A chiller's 24 V power supply has to stand upright in a dry corner of a sheet-metal deck, and this part holds it there. Measure from the point on the deck midway between two 4.5 mm holes, which lie 28 mm to the front and 28 mm to the rear and can be reached only from below. The supply weighs 230 g and is 99 mm high, 82 wide and 30 deep. Its back lies in an upright plane 12.5 mm outward of the holes, with its body over them and its lower edge 13 mm above the deck. From front to rear it is centred on that point. It has two M3 threads on the upright middle line of its back, 5 mm deep, at 36.5 and 91.5 mm height. The housing wall is 21.5 mm outward, with screw points standing 6.5 mm in from it, and there is 42 mm of room to the front and 43 to the rear. We need 2,000 a year.

The load is only 2.3 N, but the supply must not sway while its terminals are tightened. One L-shaped piece of 1.5 mm galvanised steel does it, lasered and folded once, with no tool to pay for.

The upright is 108.5 mm high and 82 wide, so it backs nearly the whole supply. Two 3.4 mm holes pass M3 screws from outside. The upright's outer face stays 7.5 mm off the housing wall, which leaves room for their heads and clears the wall's screw points by 1 mm.

The foot turns in under the supply and is 25 mm wide. It has two 3.3 mm pilot holes over the deck's holes, for 4.2 mm tapping screws driven from below, so no nut has to be held under the supply. The bend's outside radius is 3 mm, and the pilots lie 14 mm from the upright's outer face, clear of it. Tumbling takes off the burrs near the wires.

The model, in FreeCAD:

```python
"""Supply bracket.

x points outward, y to the rear and z up. The point on the deck midway between its two holes is (72, 369, 227.5).
"""

import FreeCAD as App
import Part
from FreeCAD import Vector

SHEET = 1.5
PILOT = 3.3
DECK_Z = 226
FLOOR_Z = DECK_Z + SHEET
SUPPLY_X, SUPPLY_Y, SUPPLY_Z = 84.5, 369, 290
SUPPLY_HOLES = (-26, 29)
SUPPLY_SCREWS = [(SUPPLY_Y, SUPPLY_Z + z) for z in SUPPLY_HOLES]
BRACKET_SCREWS = [(SUPPLY_X - 12.5, SUPPLY_Y + y) for y in (-28, 28)]


def round_bend(sheet, x, z, radius):
    """Round the bend edge that runs along y at x, z."""
    middle = Vector(x, SUPPLY_Y, z)
    edges = [e for e in sheet.Edges if e.CenterOfMass.distanceToPoint(middle) < 0.001]
    return sheet.makeFillet(radius, edges)


def pierce(sheet, points, inward, d, depth=SHEET):
    """Holes from the points inward."""
    return sheet.cut([Part.makeCylinder(d / 2, depth, p, inward) for p in points])


# Sheet folded at a right angle, with an outside radius of 2 SHEET
corners = [
    (SUPPLY_X - 23.5, FLOOR_Z),
    (SUPPLY_X + SHEET, FLOOR_Z),
    (SUPPLY_X + SHEET, SUPPLY_Z + 46),
    (SUPPLY_X, SUPPLY_Z + 46),
    (SUPPLY_X, FLOOR_Z + SHEET),
    (SUPPLY_X - 23.5, FLOOR_Z + SHEET),
]
outline = Part.makePolygon([Vector(x, SUPPLY_Y + 41, z) for x, z in corners + corners[:1]])
bracket = Part.Face(outline).extrude(Vector(0, -82, 0))
bracket = round_bend(bracket, SUPPLY_X + SHEET, FLOOR_Z, 2 * SHEET)
bracket = round_bend(bracket, SUPPLY_X, FLOOR_Z + SHEET, SHEET)

bracket = pierce(bracket, [Vector(x, y, FLOOR_Z + SHEET) for x, y in BRACKET_SCREWS], Vector(0, 0, -1), PILOT)
bracket = pierce(bracket, [Vector(SUPPLY_X + SHEET, y, z) for y, z in SUPPLY_SCREWS], Vector(-1, 0, 0), 3.4)

result = bracket
Part.show(result)
```
